The calf of a robot's leg needs a cover over its ankle drives. Datum: knee axis; x sideways, y back, z up.

- It runs from z = −60 to −327 and meets the front cover at y = −8. That cover is 90 mm wide at the top, 110 from z −195 to −270, and 100 at the bottom, and the surfaces must run on smoothly.
- Fixing points: M3 threads in the frame at (0, 11, −96) and (0, 12, −320), facing back.
- A crank turns inside, about y −5, z −190; its tip, with the rod end on it, sweeps a radius of 59 mm between x = 21 and 41. Drives and pins reach x = ±49.
- Rods leave at the bottom toward the heel.
- The knee folds by 140°, and the thigh's rear cover then comes down on the calf. That cover stands at y = 36 at z = 100 with the leg straight, and swells above that: y = 65 at z = 165, 68 at z = 174 and 72 at z = 196.
- 100 a year, for either leg.

Two things shape the calf. The crank's tip reaches y = 54, so the cover bulges to y = 63 there, which leaves about 6 mm inside the 2.5 mm wall at the height of the crank's axis. With the crank 25° up it is tighter: at z = −165 the cover is already drawing in, and leaves 2 mm on the middle line and under 1 mm at the rod end's outer edge, where the section rounds off. Higher up it has to get out of the thigh's way. At z = −105 I bring it in to y = 34. With the knee folded by 140° that point lands at y = 41, just behind the thigh's cover at 36. At y = 47 it would hit. The tightest spot is on the bulge: its point at y = 59, z = −178 lands at y = 69, z = 174, where the thigh's cover stands at 68. That leaves about 1 mm, so the bulge can't grow to give the rod end more room. Both gaps are thin for a sintered, painted shell: try the first one through the whole travel of knee and ankle before the others are made. If the rod end rubs, thin the wall to 1.5 mm from inside along its path.

The section is a rounded square, 110 mm wide at the drives, and is symmetric, so one part serves both legs. Both ends stay open, the lower one for the rods. The edge stops 0.3 mm short of the seam.

Two bosses, 10 mm across, reach in to the frame, with the M3 heads down in wells. A double-curved shell in 100 copies is best sintered in PA12 and painted.

The part in CadQuery (millimetres):

```python
"""Shin back."""

import math
import cadquery as cq

CLEARANCE = 3.4
WALL = 2.5
SEAM = 0.3  # half the gap between two shells
BOSS, WELL = 10, 6.4  # round a shell screw
SHIN_ROWS = [(-327, -50, 50, -42, 57, 5), (-300, -53, 53, -61, 59, 5), (-270, -55, 55, -65, 61, 5), (-235, -55, 55, -63, 62, 5.8), (-195, -55, 55, -60, 63, 6.8), (-150, -54, 54, -58, 47, 6.5), (-105, -50, 50, -59, 34, 4.5),
             (-60, -45, 45, -60, 19, 4.5)]
SHIN_SPLIT = -8
FIXINGS = [(0, 11, -96), (0, 12, -320)]


def blend(rows, count):
    """Rows at even steps, on curves that pass through the given ones and never overshoot them."""
    steps = [math.hypot(b[0] - a[0], max(abs(v - u) for u, v in zip(a[1:5], b[1:5]))) for a, b in zip(rows, rows[1:])]
    rates = [[(v - u) / h for u, v in zip(a, b)] for a, b, h in zip(rows, rows[1:], steps)]
    slopes = [rates[0], *([2 * p * q / (p + q) if p * q > 0 else 0 for p, q in zip(a, b)] for a, b in zip(rates, rates[1:])), rates[-1]]
    marks, out = [sum(steps[:k]) for k in range(len(steps) + 1)], []
    for i in range(count):
        s = i * marks[-1] / (count - 1)
        k = min(sum(mark <= s for mark in marks), len(steps)) - 1
        t, h = (s - marks[k]) / steps[k], steps[k]
        out.append([(1 + 2 * t) * (1 - t) ** 2 * a + t * (1 - t) ** 2 * h * p + t * t * (3 - 2 * t) * b + t * t * (t - 1) * h * q for a, b, p, q in zip(rows[k], rows[k + 1], slopes[k], slopes[k + 1])])
    return out


def inset(rows, wall):
    """The rows of a body that lies wall inside the given one. It runs 1 past both ends."""
    fine = blend(rows, 600)
    out = []
    for row in fine[:-1:12] + fine[-1:]:
        z = row[0]
        near = [(r, math.sqrt(max(wall ** 2 - (r[0] - z) ** 2, 0))) for r in fine if abs(r[0] - z) <= wall + 1e-6]
        out.append([z, *(s * max(s * r[i] + reach for r, reach in near) for i, s in zip((1, 2, 3, 4), (1, -1, 1, -1))), row[5]])
    out[0][0] -= 1
    out[-1][0] += 1
    return out


def section(z, x0, x1, y0, y1, fullness):
    """Four curves round a row."""
    x, y, pull = (x0 + x1) / 2, (y0 + y1) / 2, (2 ** (-1 / fullness) - 0.5) / 0.375
    middles = [cq.Vector(*p, z) for p in ((x1, y), (x, y1), (x0, y), (x, y0), (x1, y))]
    corners = [cq.Vector(*p, z) for p in ((x1, y1), (x0, y1), (x0, y0), (x1, y0))]
    return cq.Wire.assembleEdges([cq.Edge.makeBezier([a, a + (c - a) * pull, b + (c - b) * pull, b]) for a, b, c in zip(middles, middles[1:], corners)])


def skin(rows, wall=0.0):
    """A smooth solid through rows; with wall, the room inside it."""
    sections = blend(inset(rows, wall) if wall else rows, 2 * len(rows))
    return cq.Workplane(obj=cq.Solid.makeLoft([section(*row) for row in sections]))


FAR = 400
SEAT = 2.5  # under a shell screw's head


def boss(at):
    return cq.Workplane("XZ", origin=at).circle(BOSS / 2).extrude(-90)


def well(at):
    corners = [(0, -1), (CLEARANCE / 2, -1), (CLEARANCE / 2, SEAT), (WELL / 2, SEAT), (WELL / 2, 90), (0, 90)]
    return cq.Workplane("XY", origin=at).polyline(corners).close().revolve(360, (0, 0, 0), (0, 1, 0))


back = cq.Workplane("XZ", origin=(0, SHIN_SPLIT + SEAM, 0)).rect(2 * FAR, 2 * FAR).extrude(-FAR)

room = skin(SHIN_ROWS, WALL)
for at in FIXINGS:
    room = room.cut(boss(at), clean=False)

shell = skin(SHIN_ROWS).intersect(back, clean=False).cut(room, clean=False)
for at in FIXINGS:
    shell = shell.cut(well(at), clean=False)

result = shell
```
